One upright plate joins a tag magazine, a swinging arm and its air cylinder to a height slide. Datum: arm pivot; x right, z up; mm. 200 a year.

- Rear: carriages centred at (−196, −41) and (−56, −41), M4 at 26 × 26; nut block, M4 at (−126 ± 11.5, −31).
- Front: pivot block, 17 opening; M4 at radius 16, 135°, 225°, 315°; 3 mm dowels at 90°, 270°, each hole H7 and in a 0.015 zone.
- Cylinder pivot: M5 at (−265, −56), 100 N.
- Magazine, rising 16° leftward from (−61, −4). M4: 25, 60, 170 back, 4 under; 140 back, 28 under. Bearing 13 × 5: 89 back, 27 under. M6 retainer screw: 21 back, sliding 72 to 135 above.
- Rear cam: M4 at (4, 40), (26, 113), (50, 69), (44, 0). Its 22 mm roller enters from the front, on radius 48 about (69.8, 52.2), from 117° to 197°.
- Hoses cross at (−240, −35). The arm's vacuum hose runs over the top edge, tied at (6, 125).
- Right: a lift's elbows and tubes; the plate ends at x = 71.

Arm, cam, cylinder and magazine must keep their places to one another, so all their holes go into one plate. It is 8 mm aluminium tooling plate, which is already flat. It is profiled, bored, tapped and reamed for the dowels in one clamping, since a drill jig would not hold the dowel holes to 0.015 mm. It is then turned over for the four rear countersinks.

The outline is about 348 × 218 mm. Its upper left part is cut away, since nothing is fixed there.

The two dowel holes fix the pivot block; its three screws only hold it. An arc-shaped window 25 mm wide lets the 22 mm roller through to the cam behind. A lobe widens its lower end. A 6.4 mm slot along the magazine's height guides the retainer's M6 screw.

Screws that would foul the slide or the magazine are countersunk. The small bearing sits in a 5 mm deep seat with a shoulder behind it. A 26 mm hole with a chamfered front edge passes the hoses, and a small hole takes a cable tie.

The part in CadQuery (millimetres):

```python
"""Side plate. Carries magazine, arm and cylinder; the pivot of the arm's lever is its origin.
The brief's z is y here; the plate's back lies on z = 0, its front on z = 8."""

import cadquery as cq
from math import acos, atan2, cos, degrees, dist, radians, sin, tan

CLEAR = {2.5: 2.9, 3: 3.4, 4: 4.5, 5: 5.5, 6: 6.6, 8: 9, 10: 11}  # ISO 273 clearance holes
EDGE = 0.4  # broken edges and lead-ins
PRESS = 0.02
STAND_X = -113
RAIL_GAUGE = 140
CARRIAGE_Z, CARRIAGE_HOLES = 324, [(x, z) for x in (-13, 13) for z in (-13, 13)]
NUT_BLOCK_Z = 326
NUT_BLOCK_SCREWS = 23
NUT_SCREW_Z = 8
PIVOT_X, PIVOT_Z = 13, 365
PLATE_T = 8
ARM_R = 60
ARM_ANGLE = 89
CRANK_R = 49
CRANK_ANGLE = -49
LINK_L = 44
LINK_ANGLE = 37
ANCHOR = (-265, -56)
FEED_STROKE = 60
LIP_D = 17
PIVOT_BOLT_R = 16
CAM_R = 48
CAM_ARC = (117, 197)
WINDOW_W = 25
WINDOW_LOBE, LOBE_W = (32, 18), 27
CAM_SCREWS = [(4, 40), (26, 113), (50, 69), (44, 0)]
TIE_HOLE, HOSE_WAY = (6, 125), (-240, -35, 26)
MOUTH_X, MOUTH_Z, SLOPE = -48, 361, 16
PLATE_U, PLATE_TOP, PLATE_LOW, PLATE_LEFT, PLATE_BOTTOM = (-32, 104), 148, 6, -277, -71
PLATE_RIGHT = 71  # the upper corner is cut back, clear of the lift's elbows and tubes
FLOOR_L, FLOOR_T = 186, 8
FLOOR_SCREWS = (-25, -60, -170)
RIB_U = -140
RIB_BOLT_W = -28
WIDTH_U = -89
WIDTH_W = -27
SMALL_BEARING = (6, 13, 5)
SMALL_SEAT = SMALL_BEARING[1] - PRESS / 2
CROSS_AT = (-21, 72)
CROSS_SLOT = (72, 135)


def polar(r, angle, about=(0, 0)):
    return about[0] + r * cos(radians(angle)), about[1] + r * sin(radians(angle))


def crossing(a, ra, b, rb, side):
    """Where the circles round a and b cross, left (1) or right (-1) of the line from a to b."""
    d = dist(a, b)
    return polar(ra, degrees(atan2(b[1] - a[1], b[0] - a[0]) + side * acos((ra**2 + d**2 - rb**2) / (2 * ra * d))), a)


def on_plate(u, w):
    """A place of the magazine, measured from the lever's pivot."""
    return polar(w, 90 - SLOPE, polar(u, -SLOPE, (MOUTH_X - PIVOT_X, MOUTH_Z - PIVOT_Z)))


def cut_corner(top):
    """The two ends of the upright edge that takes the corner off side plate and cam plate."""
    over = on_plate(PLATE_U[1], top)[0] - PLATE_RIGHT
    return on_plate(PLATE_U[1], top - over / sin(radians(SLOPE))), on_plate(PLATE_U[1] - over / cos(radians(SLOPE)), top)


WRIST, CRANK = polar(ARM_R, ARM_ANGLE), polar(CRANK_R, CRANK_ANGLE)
ROLLER = polar(LINK_L, LINK_ANGLE, WRIST)
FEED_L = dist(ANCHOR, CRANK)
CRANK_END = crossing((0, 0), CRANK_R, ANCHOR, FEED_L - FEED_STROKE, 1)
SWING = CRANK_ANGLE - degrees(atan2(CRANK_END[1], CRANK_END[0]))
WRIST_END = polar(ARM_R, ARM_ANGLE - SWING)
ROLLER_END = polar(LINK_L, LINK_ANGLE + 90 + SLOPE, WRIST_END)
CAM_CENTRE = crossing(ROLLER_END, CAM_R, ROLLER, CAM_R, -1)


def pair(pitch):
    return -pitch / 2, pitch / 2


def belt(a, ra, b, rb):
    """Two circles and the web between their common tangents."""
    way, lean = degrees(atan2(b[1] - a[1], b[0] - a[0])), degrees(acos((ra - rb) / dist(a, b)))
    return (
        cq.Workplane("XY")
        .moveTo(*polar(ra, way + lean, a))
        .threePointArc(polar(ra, way + 180, a), polar(ra, way - lean, a))
        .lineTo(*polar(rb, way - lean, b))
        .threePointArc(polar(rb, way, b), polar(rb, way + lean, b))
        .close()
    )


def arc_slot(centre, r, start, end, width):
    """A slot with round ends along an arc."""
    inner, outer, middle = r - width / 2, r + width / 2, (start + end) / 2
    return (
        cq.Workplane("XY")
        .moveTo(*polar(outer, start, centre))
        .threePointArc(polar(outer, middle, centre), polar(outer, end, centre))
        .threePointArc(polar(width / 2, end + 90, polar(r, end, centre)), polar(inner, end, centre))
        .threePointArc(polar(inner, middle, centre), polar(inner, start, centre))
        .threePointArc(polar(width / 2, start - 90, polar(r, start, centre)), polar(outer, start, centre))
        .close()
    )


def round_corners(body, points, r):
    edges = [body.edges(cq.selectors.NearestToPointSelector((*p, PLATE_T / 2))).val() for p in points]
    return body.newObject(edges).fillet(r)


CARRIAGE_SCREWS = [(STAND_X + rail + x - PIVOT_X, CARRIAGE_Z + z - PIVOT_Z) for rail in pair(RAIL_GAUGE) for x, z in CARRIAGE_HOLES]
NUT_SCREWS = [(STAND_X + x - PIVOT_X, NUT_BLOCK_Z + NUT_SCREW_Z - PIVOT_Z) for x in pair(NUT_BLOCK_SCREWS)]
PIVOT_SCREWS = [polar(PIVOT_BOLT_R, a) for a in (135, 225, 315)]
PIVOT_DOWELS = [polar(PIVOT_BOLT_R, a) for a in (90, 270)]
MAGAZINE_SCREWS = [on_plate(u, -FLOOR_T / 2) for u in FLOOR_SCREWS] + [on_plate(RIB_U, RIB_BOLT_W)]

lean = tan(radians(SLOPE))
right, inner, shoulder = on_plate(PLATE_U[1], 0), on_plate(PLATE_U[0], PLATE_LOW), on_plate(-FLOOR_L, PLATE_LOW)
corners = [(PLATE_LEFT, PLATE_BOTTOM), (right[0] + (PLATE_BOTTOM - right[1]) * lean, PLATE_BOTTOM), *cut_corner(PLATE_TOP), on_plate(PLATE_U[0], PLATE_TOP),
           inner, shoulder, (PLATE_LEFT, shoulder[1])]

plate = cq.Workplane("XY").polyline(corners).close().extrude(PLATE_T)
plate = round_corners(plate, [*corners[:2], corners[4], corners[-1]], 3)
plate = round_corners(plate, [*corners[2:4], inner, shoulder], 10)
plate = plate.faces(">Z").edges().chamfer(EDGE)

# window for the cam and slot across the magazine
cam_slot = arc_slot(CAM_CENTRE, CAM_R, *CAM_ARC, WINDOW_W).extrude(PLATE_T)
lobe = belt(polar(CAM_R, 190, CAM_CENTRE), WINDOW_W / 2 - 0.5, WINDOW_LOBE, LOBE_W / 2).extrude(PLATE_T)
cross_slot = (
    cq.Workplane("XY")
    .pushPoints([on_plate(CROSS_AT[0], sum(CROSS_SLOT) / 2)])
    .slot2D(CROSS_SLOT[1] - CROSS_SLOT[0] - 0.4 + 6.4, 6.4, 90 - SLOPE)
    .extrude(PLATE_T)
)
plate = plate.cut(cam_slot).cut(lobe).cut(cross_slot)

# holes from the front
plate = (
    plate.faces(">Z").workplane(origin=(0, 0, 0))
    .pushPoints(CARRIAGE_SCREWS + NUT_SCREWS).cskHole(CLEAR[4], 2.24 * 4, 90)
    .pushPoints(PIVOT_SCREWS + [TIE_HOLE]).hole(CLEAR[4])
    .pushPoints(PIVOT_DOWELS).hole(3)
    .pushPoints(CAM_SCREWS).hole(4)
    .pushPoints([ANCHOR]).hole(5)
    .pushPoints([(0, 0)]).hole(LIP_D)
    .pushPoints([HOSE_WAY[:2]]).cskHole(HOSE_WAY[2], HOSE_WAY[2] + 2 * EDGE, 90)
    .pushPoints([on_plate(WIDTH_U, WIDTH_W)]).cskHole(SMALL_SEAT, SMALL_SEAT + 2 * EDGE, 90, depth=SMALL_BEARING[2])
    .pushPoints([on_plate(WIDTH_U, WIDTH_W)]).hole(SMALL_BEARING[1] - 2)
)

# the magazine's screws are sunk into the back, where the workplane's y points down
plate = (
    plate.faces("<Z").workplane(origin=(0, 0, 0))
    .pushPoints([(x, -y) for x, y in MAGAZINE_SCREWS]).cskHole(CLEAR[4], 2.24 * 4, 90)
)

result = plate
```
